- Carries one bearing housing of a conveyor's drive roller and lets that end be shifted to square the roller.
- Runs in a channel of the side wall: 44 high and 19.3 deep, behind a 3 mm lip with a 22 mm mouth toward the roller.
- Datum: roller axis, at the channel's mid-height.
- Bearing housing: seats on the roller side, 0.5 proud of the wall's face. It has two M6 threads, 32 each side of the axis along the channel. The bearing's middle lies 23 from the adjusting screw's line.
- Adjusting screw: M8, 12.65 in from the wall's face, pointing at the axis. In use its tip is 148 from the axis and its thread runs back to 209. The holder must be able to move 30 toward the screw.
- The channel's lip ends at the axis. Beyond it, a round-ended pocket 44 high, open toward the roller, leaves 43.
- Belt force: 1,200 N toward the screw.
- 100 a year; hot roller beside it.

It slides rarely but must stay square, so I mill it from 6061-T6 and anodise it black.

The section follows the channel with 0.4 play: 43.6 × 18.9, plus a 21.6 mm rib through the mouth that carries the housing.

It reaches from 178 behind the axis, which is still on the screw's thread after the 30 mm move, to 42 beyond, with a round nose for the pocket. That length also resists skewing. The belt pulls 23 mm off the screw's line, so 1,200 N makes 28 N m. The lip that holds the nose back ends at the axis, so the channel takes this over 178 mm, as about 156 N at the heel and at the lip's end.

The M8 thread is 20 long, then opens into a slot 40 long and 17 wide. The screw's tip can run on in it for the full 30 mm. The slotted section still has about 520 mm², so the thrust alone makes 2.3 MPa. The 156 N at the heel, 60 mm from the slot's far end, bend it and add about 7 MPa. That is 9 MPa in all, far below the 240 MPa at which 6061-T6 yields.

The housing's M6 screws are countersunk in the back, clear of the channel's wall. A 28 mm bore lies on the axis.

CAD program (OpenSCAD, mm):

```openscad
// Drive holder.

$fn = 96;

CLEAR = 6.6;  // clearance hole, M6
SUNK_HEAD = 2.24;  // ISO 10642: head over thread diameter
PLAY = 0.4;  // between sliding profiles
LENGTH = 1800;
SIDE_T = 25;
WALL = 2.7;
CHANNEL_H = 44;
CHANNEL_MOUTH = 22;
CHANNEL_LIP = 3;
DRIVE_WINDOW = 228;
CHANNEL_W = SIDE_T - WALL - CHANNEL_LIP;
CHANNEL_U = CHANNEL_LIP + CHANNEL_W / 2;
HOUSING_SCREW_R = 32;
SHAFT_PASSAGE = 28;
RIB_PROUD = 0.5;
POCKET_L = 43;
HOLDER_GAP = 50;
HOLDER_THREAD = 20;
HOLDER_SLOT = 17;
HOLDER_SLOT_R = 5.5;
HOLDER_CORNER = 2;
TAKE_UP = 30;  // travel from slack to taut
RESERVE = 10;  // room for the belt's stretch
SPINDLE_D = 8;
SPINDLE_TIP = HOLDER_GAP + HOLDER_THREAD + RESERVE;
HOLDER_H = CHANNEL_H - PLAY;
HOLDER_BACK = SIDE_T - WALL - PLAY / 2;
RIB_W = CHANNEL_MOUTH - PLAY;
RIB_ROOT = CHANNEL_LIP + PLAY / 2;
DRIVE_HOLDER = [DRIVE_WINDOW - HOLDER_GAP, POCKET_L - 1];  // heel, nose
SIDES = [1, -1];  // right, left
eps = 0.01;

// A rectangle between two pairs of coordinates.
module area(x0, x1, y0, y1, radius) {
    offset(r = radius)
        translate([x0 + radius, y0 + radius])
            square([x1 - x0 - 2 * radius, y1 - y0 - 2 * radius]);
}

module holder_outline(heel, nose) {
    hull() {
        polygon([
            [-heel, -HOLDER_H / 2 + HOLDER_CORNER],
            [-heel + HOLDER_CORNER, -HOLDER_H / 2],
            [-heel + HOLDER_CORNER, HOLDER_H / 2],
            [-heel, HOLDER_H / 2 - HOLDER_CORNER]
        ]);
        translate([nose - HOLDER_H / 2, 0])
            circle(HOLDER_H / 2);
    }
}

// The spindle's tip runs in it, and stops at its end.
module holder_slot(heel) {
    area(HOLDER_THREAD - heel, SPINDLE_TIP + TAKE_UP - HOLDER_GAP - heel,
         -HOLDER_SLOT / 2, HOLDER_SLOT / 2, HOLDER_SLOT_R);
}

// What runs in the profile's channel, with a rib in its mouth. x = 0 is the profile's inner face.
module slide() {
    difference() {
        translate([-RIB_PROUD, 0, 0])
            rotate([90, 0, 90])
                linear_extrude(RIB_PROUD + HOLDER_BACK)
                    children();
        for (e = SIDES)
            translate([0, 0, e * (RIB_W + CHANNEL_H) / 2])
                cube([2 * RIB_ROOT, LENGTH, CHANNEL_H], center = true);  // rebates for the channel's lips
    }
}

// A countersunk screw's hole along x, with its head at the holder's back.
module sunk_hole() {
    head_r = SUNK_HEAD * 6 / 2;
    rotate([0, 90, 0]) {
        cylinder(h = 2 * SIDE_T, r = CLEAR / 2, center = true);
        translate([0, 0, HOLDER_BACK - head_r])
            cylinder(h = head_r + eps, r1 = 0, r2 = head_r + eps);
    }
}

// With the spindle's thread, a bore on the axis and the screws of the bearing housing. The origin is on the roller axis.
module housing_holder(heel, nose) {
    difference() {
        slide() holder_outline(heel, nose);
        rotate([90, 0, 90])
            linear_extrude(2 * SIDE_T, center = true)
                holder_slot(heel);
        translate([CHANNEL_U, -heel - eps, 0])
            rotate([-90, 0, 0])
                cylinder(h = HOLDER_THREAD + 1 + eps, r = SPINDLE_D / 2);  // M8
        rotate([0, 90, 0])
            cylinder(h = 2 * SIDE_T, r = SHAFT_PASSAGE / 2, center = true);
        for (e = SIDES)
            translate([0, e * HOUSING_SCREW_R, 0])
                sunk_hole();
    }
}

housing_holder(DRIVE_HOLDER[0], DRIVE_HOLDER[1]);
```
